A spring-applied brake grips this disc to hold a shaft that otherwise runs at 3000 rpm. The shaft starts and stops all day, so keep the inertia low.

Zero is the face of the fixed friction plate. With the brake on, the moving armature stands 6 mm from it. Both rub on lining rings, 42 mm inside, 60 mm outside and 1.5 mm thick, which the disc carries. The armature has a 29 mm bore, and behind it a 30 mm bore runs on.

The shaft's toothed hub has 20 teeth of module 1, is 22 mm across and reaches from -1 to 14 mm. The disc must slide on it when the brake opens by 0.2 mm. Fixed bolt heads come within 31.4 mm of the axis. Brake torque is up to 4.2 N m. 500 a year.

Of the 6 mm between the friction faces the two linings take 3, so the web is 3 mm thick. At 61 mm across it backs the linings fully and passes the bolt heads by 0.9 mm.

A 3 mm web alone would be a short guide on the hub. I add a boss 27 mm across that goes through the armature's bore with 1 mm of clearance all round, and it brings the toothed length to 11 mm. The boss keeps 2.25 mm of wall outside the tooth gaps. The teeth carry 4.2 / 0.01 = 420 N, little more than 1 MPa on their flanks, so aluminium will do. I take 7075-T6 for its hardness. The rotor weighs about 27 g, where steel would weigh 75.

It is turned from bar and the 20 tooth gaps are broached right through, with a little play so that it slides.

CAD program (FreeCAD, mm):

```python
"""Brake rotor. z = 0 is the web's face toward the fixed friction plate, 1.5 mm from that plate; z runs toward the armature."""

import math
import FreeCAD as App
import Part
from FreeCAD import Vector

EDGE = 0.5  # lead-in chamfer


def polar(radius, angles):
    return [Vector(radius * math.cos(math.radians(a)), radius * math.sin(math.radians(a)), 0) for a in angles]


def spaced(count, first=0):
    return [first + 360 * k / count for k in range(count)]


PRESSURE_ANGLE = 20
BACKLASH = 0.06
LINING = (42, 60, 1.5)
WEB_THICK = 3
SPLINE_MODULE, SPLINE_TEETH = 1, 20
BRAKE_ROTOR_OUTSIDE, BRAKE_ROTOR_INSIDE = [(LINING[1] + 1, WEB_THICK, 0.3), (27, 11, EDGE)], (SPLINE_MODULE * (SPLINE_TEETH - 1), 11)


def half_section(outside, inside):
    """The half section of a turned piece, on the XZ plane."""
    (web_d, web_top, web_break), (hub_d, hub_top, hub_break) = outside
    web, hub, bore = web_d / 2, hub_d / 2, inside[0] / 2
    corners = [
        (bore, 0),
        (web - web_break, 0),
        (web, web_break),
        (web, web_top - web_break),
        (web - web_break, web_top),
        (hub, web_top),
        (hub, hub_top - hub_break),
        (hub - hub_break, hub_top),
        (bore, hub_top),
        (bore, 0),
    ]
    return Part.Face(Part.makePolygon([Vector(r, 0, z) for r, z in corners]))


def tooth_half_angle(module, teeth, thickness, radius):
    """Half the angle that an involute tooth takes up at that radius."""
    involute, pressure = lambda a: math.tan(a) - a, math.radians(PRESSURE_ANGLE)
    base = module * teeth / 2 * math.cos(pressure)
    return math.degrees(thickness / (module * teeth) + involute(pressure) - involute(math.acos(min(base / radius, 1))))


def toothed(module, teeth, thickness, root, tip, first=0):
    """The outline of involute teeth between two radii, with the middle of a tooth at the angle first."""
    foot = max(root, module * teeth / 2 * math.cos(math.radians(PRESSURE_ANGLE)))
    radii = (foot, foot + 0.4 * (tip - foot), tip)
    half, edges = [tooth_half_angle(module, teeth, thickness, r) for r in radii], []
    for middle in spaced(teeth, first):
        rising, falling = ([polar(r, [middle + s * h])[0] for r, h in zip(radii, half)] for s in (-1, 1))
        gap = polar(root, [middle + half[0], middle + 180 / teeth, middle + 360 / teeth - half[0]])
        if foot > root:
            edges.append(Part.makeLine(polar(root, [middle - half[0]])[0], rising[0]))
        for points in (rising, (rising[2], *polar(tip, [middle]), falling[2]), falling[::-1]):
            edges.append(Part.Arc(*points).toShape())
        if foot > root:
            edges.append(Part.makeLine(falling[0], gap[0]))
        edges.append(Part.Arc(*gap).toShape())
    return Part.Face(Part.Wire(edges))


def inner_teeth(module, teeth, first):
    """What the broach leaves open in a ring gear or a splined bore."""
    return toothed(module, teeth, math.pi * module / 2 + BACKLASH, module * (teeth / 2 - 1.05), module * (teeth / 2 + 1.25), first)


rotor = half_section(BRAKE_ROTOR_OUTSIDE, BRAKE_ROTOR_INSIDE).revolve(Vector(0, 0, 0), Vector(0, 0, 1), 360)
broach = inner_teeth(SPLINE_MODULE, SPLINE_TEETH, 0).extrude(Vector(0, 0, BRAKE_ROTOR_INSIDE[1]))

result = rotor.cut(broach)
Part.show(result)
```
